A stylist turns this part with wet fingers to set how hard the blades of hair scissors press together. Measure from its underside, z = 0, where it rests on a spring; +z points away from the scissors.

- Screw on the axis: M3 × 0.35, threaded from z = 0 to 3.6, with a rounded end up to 3.9.
- Spring: 0.3 mm strip with a 4.4 mm hole, which this part must centre. Stiffness about 50 N/mm; load up to 19 N.
- Pip on the spring: 0.1 mm high, 0.7 mm across at its foot and 0.5 at its top, 3.6 mm from the axis.
- Steel face at z = −0.9, with a 3.2 mm square hole on the axis: travel toward it must end after 0.15 mm, before the spring is crushed.
- Black trim ring: 4.7 mm inside, 7.6 outside, 1 thick, flush in the outer face.

Each step should change the force by about 1 N. Yearly need: 6,000.

The step size comes first. One turn moves the dial 0.35 mm, so 16 notches give 0.022 mm each, or 1.1 N at 50 N/mm. The notches are round dimples 0.13 mm deep. The pip climbs their sides at 26° at most, so it clicks but doesn't lock.

Free-cutting brass suits the turning, tapping and fine milling, and gold over nickel protects it. The body is 9.2 mm across and 3.6 mm high. Thirty flutes, cut as a straight knurl 0.2 mm deep, give wet fingers a grip.

A hub 4.2 mm across reaches 0.75 mm below the underside. It centres the spring with 0.1 mm a side and meets the steel face after 0.15 mm of travel, which caps the load on the spring. Inside its chamfer the hub's end is 3.7 mm across, so it lands 0.25 mm beyond each side of the square hole.

The groove for the trim runs from 4.6 to 7.7 mm across and is 1 mm deep, leaving 0.05 mm a side for glue.

The model, in CadQuery:

```python
"""Dial."""

import cadquery as cq

THREAD_D = 3
LEAD_IN = 0.25  # on the hub
LEAF_T, LEAF_ARCH = 0.3, 0.6  # as fitted
LEAF_TRAVEL = 0.15  # then the hub meets the steel face, at 19 N at most and 0.6 of the spring's yield
CLICK_R, NOTCHES = 3.6, 16  # 1 N a click
NOTCH_R, NOTCH_DEPTH = 1.25, 0.13  # shallow round dimples, which the pip climbs at 26 degrees at most
DIAL_D, DIAL_H, DIAL_EDGE = 9.2, 3.6, 0.3
HUB_D, HUB_H = 4.2, LEAF_ARCH + LEAF_T - LEAF_TRAVEL  # centres the leaf, and keeps it from being crushed
FLUTES, FLUTE_D, FLUTE_DEPTH, FLUTE_H = 30, 1, 0.2, 1.9  # a cut straight knurl
FLUTE_R = (DIAL_D + FLUTE_D) / 2 - FLUTE_DEPTH
TRIM_ID, TRIM_OD = 4.6, 7.7
TRIM_T = 1

flutes = (
    cq.Workplane("XY")
    .polarArray(FLUTE_R, 0, 360, FLUTES)
    .circle(FLUTE_D / 2)
    .extrude(FLUTE_H)
)
hub = (
    cq.Workplane("XY")
    .circle(HUB_D / 2)
    .extrude(-HUB_H)
    .faces("<Z")
    .chamfer(LEAD_IN)
)
notches = (
    cq.Workplane("XY", origin=(0, 0, NOTCH_DEPTH - NOTCH_R))
    .polarArray(CLICK_R, 0, 360, NOTCHES)
    .sphere(NOTCH_R, angle1=60)
)

dial = (
    cq.Workplane("XY")
    .circle(DIAL_D / 2)
    .extrude(DIAL_H)
    .edges("%CIRCLE")
    .chamfer(DIAL_EDGE)
    .cut(flutes)
    .union(hub)
    .faces(">Z")
    .workplane()
    .hole(THREAD_D)
    .faces(">Z")
    .workplane()
    .circle(TRIM_OD / 2)
    .circle(TRIM_ID / 2)
    .cutBlind(-TRIM_T)
    .cut(notches)
)

result = dial
```
